All control units of an autonomous cart are to be wired on the bench and lifted in as one. This part carries them upright beside the battery.

- Datum: mid-length, the floor, and the mounting face.
- M4 screws (along, up): computer -135 ± 70, 120 ± 71; router (-5, 139) and (55, 211); safety controller 25, 70 ± 48; converters 111 and 190, 65 ± 41.
- M3 posts for a circuit board: 150 ± 70, 170 ± 43.
- Floor screws, M6: at -239, -33 and 239, 19 mm in front of the face, driven from above.
- Room: 10 mm behind the face, 236 mm high, 560 mm long.
- The units weigh about 3 kg. The fanless computer gives off 15 W, partly through its back.
- Nothing behind the plate can be reached once it is in.
- 60 a year.

The computer has no fan, so the plate helps its fins to shed heat. That points to aluminium, left bare under the units. 5052-H32 bends well, where a harder alloy such as 6061-T6 would crack.

Nuts behind could not be reached, so every unit screw has its thread in the plate. At 4 mm thickness an M4 screw gets one diameter of thread. The plate also fits the 10 mm behind the face with room to spare.

The shape is an L, 500 mm long and 222 mm high, which covers all the units and stays 14 mm under the deck. The foot turns forward, to the side from which the floor screws are driven. It needs one bend, and all sixteen unit holes come from the laser in true position before tapping. The three foot holes are 6.6 mm, which gives the M6 screws some play.

The model, in CadQuery:

```python
"""Control plate. Computer, router, safety relay, converters and the I/O board stand on it"""

import cadquery as cq

BOARD_PLATE_L = 500
BOARD_PLATE_H = 222
BOARD_PLATE_T = 4
IO_HOLES = (140, 86)
CLEARANCE = {2.5: 2.9, 3: 3.4, 4: 4.5, 5: 5.5, 6: 6.6, 8: 9}
COMPUTER_AT, COMPUTER_HOLES = [(-135, 120)], [(u, v) for u in (-70, 70) for v in (-71, 71)]
ROUTER_AT, ROUTER_HOLES = [(25, 175)], [(-30, -36), (30, 36)]
SAFETY_AT, SAFETY_HOLES = [(25, 70)], [(0, -48), (0, 48)]
CONVERTER_AT, CONVERTER_HOLES = [(111, 65), (190, 65)], [(0, -41), (0, 41)]
IO_AT = (150, 170)

CONTROL_FEET = [(u, 19) for u in (-239, -33, 239)]
CONTROL_UNITS = [(COMPUTER_AT, COMPUTER_HOLES), (ROUTER_AT, ROUTER_HOLES), (SAFETY_AT, SAFETY_HOLES), (CONVERTER_AT, CONVERTER_HOLES)]
CONTROL_SPOTS = [(x + u, y + v) for where, ears in CONTROL_UNITS for x, y in where for u, v in ears]


def board_plate(feet):
    """An upright aluminium plate with a foot; z is out of its mounting face."""
    t = BOARD_PLATE_T
    return (
        cq.Workplane("YZ")
        .moveTo(0, 32)
        .lineTo(0, t)
        .tangentArcPoint((2 * t, -t), relative=False)
        .lineTo(BOARD_PLATE_H, -t)
        .lineTo(BOARD_PLATE_H, 0)
        .lineTo(2 * t, 0)
        .tangentArcPoint((t, t), relative=False)
        .lineTo(t, 32)
        .close()
        .extrude(BOARD_PLATE_L / 2, both=True)
        .copyWorkplane(cq.Workplane("XZ"))
        .pushPoints(feet)
        .hole(CLEARANCE[6], t)
    )


result = (
    board_plate(CONTROL_FEET)
    .copyWorkplane(cq.Workplane("XY"))
    .pushPoints(CONTROL_SPOTS)
    .hole(4)
    .copyWorkplane(cq.Workplane("XY", origin=(*IO_AT, 0)))
    .rarray(*IO_HOLES, 2, 2)
    .hole(3)
)
```
